Design the right-hand landing leg of a spraying drone that weighs 39.3 kg full. Measure from the frame's centre: x to the right, y to the rear, z up.

The leg hangs in two saddles that grip a 22 mm round lying along x, from x = 120 to 170, at y = ±232 and z = −46. An M5 bolt passes upright through each saddle and the leg at x = 128. The ground is at z = −488. Between y = −100 and 120, tank, pumps and hoses fill the space inside x = 140.

The leg must touch the ground at least 290 mm from the centre plane, and from 230 mm ahead of the centre to 280 mm behind it. The centre of mass lies over y = 0. The worst case is a landing on this leg alone at twice the weight, 770 N. Expect mud, fertiliser and stubble. We need 2,000 a year.

One tube can be both legs and the skid between them, with no joints to crack or trap fertiliser. I bend it from 22 × 1.2 mm 6061-T4 over a mandrel, with four bends, all at a centreline radius of 44 mm. That is twice the diameter, and one tool does them all. The bent tube is then aged to T6. It can't be bent as T6: the outer side of each bend stretches by 11/44, or 25 %, and T6 breaks at about 12 %.

From the saddles the tube runs level to the side, then down and outward to a skid 323 mm from the centre plane. The limbs also splay forward and back, which leaves about 570 mm of flat skid, from 256 mm ahead to 314 mm behind.

With the mass over y = 0, the front limb takes 55 % of 770 N, or 423 N. It acts 153 mm outside the saddle's end: 65 N m on a section modulus of 387 mm³, or 167 MPa, against a yield of 276 MPa. Twist adds a little.

The bolt holes are 5.5 mm, 10 mm from the tube's ends. They lie at the inner end of the saddles, away from the highest bending.

The skid is the tube's lowest part and has no drain, so fertiliser or wash water that came in through open ends or round the bolts would stay there. Mud would clog a drain hole, so I close the tube instead. Once the leg is aged and painted, a ribbed plastic plug is pressed into each end's 19.6 mm bore with a bead of polyurethane sealant. The plug is at most 7 mm deep, because the bolt hole begins 7.25 mm from the end, and its head is no wider than the tube, so that the saddles still slide on. At assembly the same sealant goes into each saddle's bolt hole, above and below the tube, before the bolt is pushed through. If a bolt is taken out, its holes must be sealed again. The model is the bare tube, without the plugs or the sealant.

The part in CadQuery (millimetres):

```python
"""Right leg."""

import cadquery as cq

ARM_HEIGHT = 488
SIDES = (1, -1)
CLEAR = {3: 3.4, 4: 4.5, 5: 5.5, 6: 6.6}  # ISO 273 clearance holes
END_Y = 232
LEG_BOLTS = (128, 162)
LEG_D, LEG_WALL, LEG_BEND = 22, 1.2, 44
LEG_TOP_X, LEG_TOP_Z, LEG_END_X = 232, -46, 118
TRACK, SKID_Y = 646, (-308, 374)


def leg_corners(side):
    """A loop's corners, from its front end to its rear end."""
    front, rear = (
        [
            (side * LEG_END_X, end, LEG_TOP_Z),
            (side * LEG_TOP_X, end, LEG_TOP_Z),
            (side * TRACK / 2, skid, LEG_D / 2 - ARM_HEIGHT),
        ]
        for end, skid in zip((-END_Y, END_Y), SKID_Y)
    )
    return front + rear[::-1]


def make_right_leg():
    corners = leg_corners(1)
    path = cq.Wire.makePolygon([cq.Vector(*p) for p in corners]).fillet(LEG_BEND)
    tube = (
        cq.Workplane("YZ", origin=corners[0])
        .circle(LEG_D / 2)
        .circle(LEG_D / 2 - LEG_WALL)
        .sweep(path)
    )
    # sealed round the bolts; a plug at most 7 deep shuts each end
    holes = (
        cq.Workplane("XY", origin=(0, 0, LEG_TOP_Z))
        .pushPoints([(LEG_BOLTS[0], s * END_Y) for s in SIDES])
        .circle(CLEAR[5] / 2)
        .extrude(LEG_D, both=True)
    )
    return tube.cut(holes)


result = make_right_leg()
```
